- Covers the unused mounting opening in the top of a robot gripper's plastic cover. The customer takes it off to move the mount.
- Datum: the flat bed it lies on. The bed is 65.8 mm across and lies up to 2.5 mm below the crown of the cover.
- The opening to be closed is 46 mm wide.
- Four M3 threaded inserts, 4 mm deep, lie flush in the bed on a 57 mm circle.
- No working load, only knocks from cartons and hands, so no screw head should stick up to catch on them.
- 300 a year.

A flat disc is enough: 65 mm across, which leaves 0.4 mm all round in the bed for coating and the cover's tolerance. It is laser cut from 3 mm 5052, so it spans the 46 mm opening stiffly and ends 0.5 mm above the crown.

The thickness also hides the screws. M3 button heads are 1.65 mm high and sit in 9 mm pockets milled 1.7 mm deep, with 1.3 mm of metal left under them. A 5 mm screw then reaches 3.7 mm into the 4 mm insert.

On a 57 mm circle the pockets run 0.5 mm past the disc's edge, so they become open notches.

After tumbling, the disc is powder coated black.

The model, in OpenSCAD:

```openscad
// Cap.

$fn = 192;

CAP_D = 65;
CAP_T = 3;
CAP_PCD = 57;
CAP_NOTCH_D = 9;
CAP_NOTCH_DEPTH = 1.7;
CLEAR_3 = 3.4;  // M3 clearance hole, ISO 273
eps = 0.01;

// Places on a pitch circle, the first at that angle.
module circle_of(count, diameter, first) {
    for (k = [0 : count - 1])
        rotate([0, 0, first + 360 * k / count])
            translate([diameter / 2, 0, 0])
                children();
}

module cap() {
    difference() {
        cylinder(d = CAP_D, h = CAP_T);
        circle_of(4, CAP_PCD, 45) {
            translate([0, 0, -eps])
                cylinder(d = CLEAR_3, h = CAP_T + 2 * eps);
            translate([0, 0, CAP_T - CAP_NOTCH_DEPTH])
                cylinder(d = CAP_NOTCH_D, h = CAP_NOTCH_DEPTH + eps);
        }
    }
}

cap();
```
